Inside a drone's nylon fuselage, 89.6 mm wide, this part carries the hot electronics and roofs an air duct. Positions are (x, y) in mm from the fuselage's middle, y aft. Forward of y = -68 the walls close in evenly, to x = ±40.2 at y = -86. It rests on four M3 posts at (±32, -80) and (±27, 61). On top lie four speed controllers, 16 x 36 mm and 4 W each, at (±32, -21) and (±32, 25), held by clamps that need an M3 thread at (±32, 2). A radio of 6 W at (0, -64) takes M3 screws from below on 40 x 22 mm, and a mast likewise at (±31.5, -64). Under it a bed of fins is bonded, 53 mm wide, from y = -33 to 45. The duct's side outlets, from y = -56 to -35, reach the fuselage walls and need a roof. A blower 40 mm wide begins at y = 56. A screwdriver must reach screws at (±41, -62) and (±41, 2). Output: 100 a year.

Heat has to cross from the controllers to the fins, which lie mostly inboard of them. In 1.5 mm of 5052, 4 W spread over a 36 mm front lose about 5 K in 10 mm, so plain sheet is enough. It is flat and has no bends, so it is laser cut and tumbled.

The plate is 81.4 mm wide, just beyond the controllers' outer edges. At the duct's outlets two wings go out to x = ±44.3, half a millimetre from the walls, and close the duct's roof there. The rear edge stops at y = 56 before the blower, and two ears pass beside it to the rear posts.

Screw holes are 3.4 mm. The clamps' threads are clinch nuts in 4.2 mm holes, since the sheet is too thin to tap for M3. Four 7 mm cuts at the edges let the screwdriver through.

The part in OpenSCAD (millimetres):

```openscad
// Cooling plate.
// It carries the radio and the speed controllers, and roofs the duct.

$fn = 96;

SIDES = [-1, 1];
CORNERS = [[-1, -1], [1, -1], [-1, 1], [1, 1]];  // front left, front right, rear left, rear right
HALF_W = 47;
WALL = 2.2;
BELLY_SCREWS = [for (y = [-62, 2, 64], s = SIDES) [s * 41, y]];
PLATE_T = 1.52;
PLATE_FROM = -86;
PLATE_TO = 56;
PLATE_HALF = 40.7;
PLATE_SCREWS = [for (p = [[32, -80], [27, 61]], s = SIDES) [s * p[0], p[1]]];
DUCT_WALL = 1.2;
OUTLET_Y = [-56.2, -35];
ESC_X = 32;
ESC_Y = 2;
ACCESS_D = 7;
RADIO_Y = -64;
RADIO_SCREWS = [40, 22];
MAST_X = 31.5;
CLINCH_HOLE = 4.2;
M3_CLEAR = 3.4;

function grid_of(w, h, at = [0, 0]) =
    [for (c = CORNERS) [at[0] + c[0] * w / 2, at[1] + c[1] * h / 2]];

// A closed outline from its right half.
function both_sides(half) = concat(
    half,
    [for (i = [len(half) - 1 : -1 : 0]) if (half[i][0] != 0) [-half[i][0], half[i][1]]]
);

MAST_FEET = [for (s = SIDES) [s * MAST_X, RADIO_Y]];
RADIO_HOLES = grid_of(RADIO_SCREWS[0], RADIO_SCREWS[1], at = [0, RADIO_Y]);
CLAMP_NUTS = [for (s = SIDES) [s * ESC_X, ESC_Y]];
PLATE_HOLES = concat(PLATE_SCREWS, MAST_FEET, RADIO_HOLES);

module rounds(spots, d) {
    for (p = spots)
        translate(p) circle(d = d);
}

module cooling_plate() {
    front = OUTLET_Y[0] - DUCT_WALL;
    back = OUTLET_Y[1] + DUCT_WALL;
    wing = HALF_W - WALL - 0.5;
    ear_x = PLATE_SCREWS[3][0];
    ear_y = PLATE_SCREWS[3][1];
    half = [
        [36.5, PLATE_FROM],
        [PLATE_HALF, -74],
        [PLATE_HALF, front],
        [wing, front],
        [wing, back],
        [PLATE_HALF, back],
        [PLATE_HALF, PLATE_TO],
        [ear_x + 5, ear_y + 5],
        [ear_x - 5, ear_y + 5],
        [ear_x - 5, PLATE_TO]
    ];

    linear_extrude(height = PLATE_T)
        difference() {
            polygon(both_sides(half));
            rounds(PLATE_HOLES, M3_CLEAR);
            rounds(CLAMP_NUTS, CLINCH_HOLE);
            rounds([for (i = [0 : 3]) BELLY_SCREWS[i]], ACCESS_D);  // notches over the belly's screws
        }
}

cooling_plate();
```
